This rotor spins microtubes at 7000 rpm in a bench centrifuge; 20,000 are needed a year. Heights count from the hub's foot.
- Take at least six 1.5 or 2 ml tubes, in opposite pairs: body 10.8 mm, rim 13 mm, 38 mm long below the rim, up to 3.4 g. Adapters have the same body and rim.
- Tube tips must see 2000 g.
- The hub is a cone of 10° a side, 16.2 mm across at its top, 10 mm up, with two flats 14.1 mm apart there. Midway between them, two sprung barbs with 45° flanks must catch an edge of 8 mm radius at 10.5 mm.
- The lid's inside is a dome of 72.5 mm radius, centred at -32.7 mm. The deck lies at -13 mm, and the motor reaches -2 mm within 25 mm of the axis.
- A 10 W motor must reach full speed within 10 s.
- It is washed with detergent or 70% ethanol.

At 45° the tubes' tips run about 49 mm from the axis, which gives 0.049 x 733² / 9.81 = 2680 g. The rim seats, 13.4 mm across, lie 21.7 mm out. Eight leave about 3.7 mm between neighbours; ten would leave under 0.5 mm.

A full 2 ml tube, with its centre at about 35 mm, pulls with 0.0034 x 0.035 x 733² = 64 N. The dish stands square to the spinning tubes, so each rim bears flat, on 3.7 mm of material. Cradles under the skirt back each tube to 18 mm below its seat. The holes are eased inward, and tubes hang at 35° at rest.

Glass-filled PA6 is stiff and has half the density of aluminium, which helps the run-up. I estimate 18 MPa at worst, to be tested.

The socket matches the hub's cone without play, so it centres. A groove round it avoids a solid boss 6 to 7 mm thick, which would sink and warp. In each slanted hole the two mould halves shut against each other, so no slides are needed.

The model, in FreeCAD:

```python
"""Tube rotor. The hub's foot, from which the brief counts heights, is at z = 78."""

import math

import FreeCAD as App
import Part
from FreeCAD import Vector

WALL = 2.2
DRAFT = 1
HUB_Z = 78
SEAT_Z = 79.5
SOCKET_TOP = 88.5
SOCKET_R = 8
SOCKET_FLAT = 7.1
SOCKET_BOSS_R = 11.3
TAPER = 10
LEAD_IN = 0.7
ROTOR_R = 41.7
CROWN_R = 31.8
ROTOR_TOP = 102.8
ROTOR_BOSS_R = 15.5
PLACES = 8
TUBE_TILT, TUBE_R, TUBE_Z, DISH_T, TUBE_HOLE = 35, 21, 98.2, 3.7, 11  # rotor hole for 1.5 and 2 ml tubes
SWING, CRADLE_W = 10, 8.8  # spinning tubes swing out so far, into cradles under the skirt
SPIN_TILT = TUBE_TILT + SWING
TUBE_D = 10.8
RIM_D = 13
O, Y, Z = Vector(0, 0, 0), Vector(0, 1, 0), Vector(0, 0, 1)
TUBE_SEATS = [App.Placement(O, App.Rotation(Z, k * 360 / PLACES))
              * App.Placement(Vector(TUBE_R, 0, TUBE_Z), App.Rotation(Y, -TUBE_TILT)) for k in range(PLACES)]
SPIN_SEATS = [seat * App.Placement(Vector(RIM_D / 2, 0, 0), App.Rotation(Y, -SWING))
              * App.Placement(Vector(-RIM_D / 2, 0, 0), App.Rotation()) for seat in TUBE_SEATS]


def turned(points, radii={}):
    """The solid of revolution of an (r, z) outline, with the corners in radii rounded."""
    corners = []
    for i, point in enumerate(points):
        p = Vector(point[0], 0, point[1])
        radius = radii.get(point, 0)
        if not radius:
            corners.append((p,))
            continue
        before, after = points[i - 1], points[(i + 1) % len(points)]
        u = (Vector(before[0], 0, before[1]) - p).normalize()
        v = (Vector(after[0], 0, after[1]) - p).normalize()
        half = u.getAngle(v) / 2
        reach = radius / math.tan(half)
        middle = p + (u + v).normalize() * (radius / math.sin(half) - radius)
        corners.append((p + u * reach, middle, p + v * reach))
    edges = []
    for i, corner in enumerate(corners):
        edges.append(Part.LineSegment(corners[i - 1][-1], corner[0]).toShape())
        if len(corner) == 3:
            edges.append(Part.Arc(*corner).toShape())
    return Part.Face(Part.Wire(edges)).revolve(O, Z, 360)


def socket(top, play=0):
    """The cone that centres a rotor, from the hub's foot up to top. Only its two driving flats have play."""
    low, high = ((SOCKET_TOP - z) * math.tan(math.radians(TAPER)) for z in (HUB_Z, top))
    cone = Part.makeCone(SOCKET_R + low, SOCKET_R + high, top - HUB_Z, Vector(0, 0, HUB_Z)).rotated(O, Z, 90)
    foot, head = SOCKET_FLAT + low - play, SOCKET_FLAT + high - play
    x = -2 * SOCKET_R
    flats = Part.Face(Part.makePolygon([Vector(x, -foot, HUB_Z), Vector(x, foot, HUB_Z), Vector(x, head, top),
                                        Vector(x, -head, top), Vector(x, -foot, HUB_Z)]))
    return cone.common(flats.extrude(Vector(4 * SOCKET_R, 0, 0)))


def socket_mouth(rotor):
    return [e for e in rotor.Edges
            if all(abs(v.Z - SEAT_Z) < 0.01 and math.hypot(v.X, v.Y) < SOCKET_BOSS_R - 1 for v in e.Vertexes)]


def dish(r, depth=0):
    """A point of the rotor's dish, which is square to the spinning tubes, or of a face so far under it."""
    seat = SPIN_SEATS[0].Base
    return r, seat.z + (r - seat.x) * math.tan(math.radians(SPIN_TILT)) - depth / math.cos(math.radians(SPIN_TILT))


def tube_hole():
    """A bore along the spinning tube, eased inward for the hanging one, with a lead-in and a flat seat for the rim."""
    r, rim = TUBE_HOLE / 2, RIM_D / 2 + 0.2
    hole = turned([(0, -30), (r, -30), (r, -0.4), (r + 0.5, 0), (rim, 0), (rim + 1.6, 1.45), (0, 1.45)])
    hole = hole.rotated(O, Z, 180)  # seam on the eased side
    tube = Part.makeCylinder(TUBE_D / 2, 8, Vector(0, 0, -8))
    return hole.fuse(tube.transformed((SPIN_SEATS[0].inverse() * TUBE_SEATS[0]).toMatrix()))


def cradle_outline(z, grow=0):
    x1, x2, y = 33 - 9 - grow, 33 + 9 + grow, CRADLE_W / 2 + grow
    return Part.makePolygon([Vector(x1, -y, z), Vector(x2, -y, z), Vector(x2, y, z), Vector(x1, y, z), Vector(x1, -y, z)])


# under the skirt; the bores hollow them
ring = turned([(31.5, 93.5), (36.8, 88.2), (40, 88.2), (31.3, 98)]).rotated(O, Z, 180)  # seam away from the cradle
block = Part.makeLoft([cradle_outline(88), cradle_outline(88 + 13, 13 * math.tan(math.radians(DRAFT)))], True, True)
cradle = ring.common(block)
cradles = [cradle.rotated(O, Z, k * 360 / PLACES) for k in range(PLACES)]

crown, hem = [dish(27.05, -0.1), (CROWN_R, ROTOR_TOP)], [(38.2, 87.6), (ROTOR_R + 0.8, 88.6)]
radii = {crown[0]: 3, crown[1]: 3, hem[0]: 1.2, hem[1]: 1.2}
rotor = turned([(0, SEAT_Z), (SOCKET_BOSS_R, SEAT_Z), (SOCKET_BOSS_R + 0.1, SOCKET_TOP - WALL),
                (13.1, SOCKET_TOP - WALL), (13.3, HUB_Z), (ROTOR_BOSS_R - 0.1, HUB_Z),
                dish(ROTOR_BOSS_R + 0.1, DISH_T), dish(28.2, DISH_T), (30, 99.5), (30.6, 97.2), *hem,
                (33.3, 98.3), *crown[::-1], (12.75, SOCKET_TOP), (0, SOCKET_TOP)], radii)
rotor = rotor.cut(socket(SOCKET_TOP + 1))
rotor = rotor.makeChamfer(LEAD_IN, socket_mouth(rotor))
rotor = rotor.fuse(cradles)
hole = tube_hole()
rotor = rotor.cut([hole.transformed(seat.toMatrix()) for seat in SPIN_SEATS])

result = rotor
Part.show(result)
```
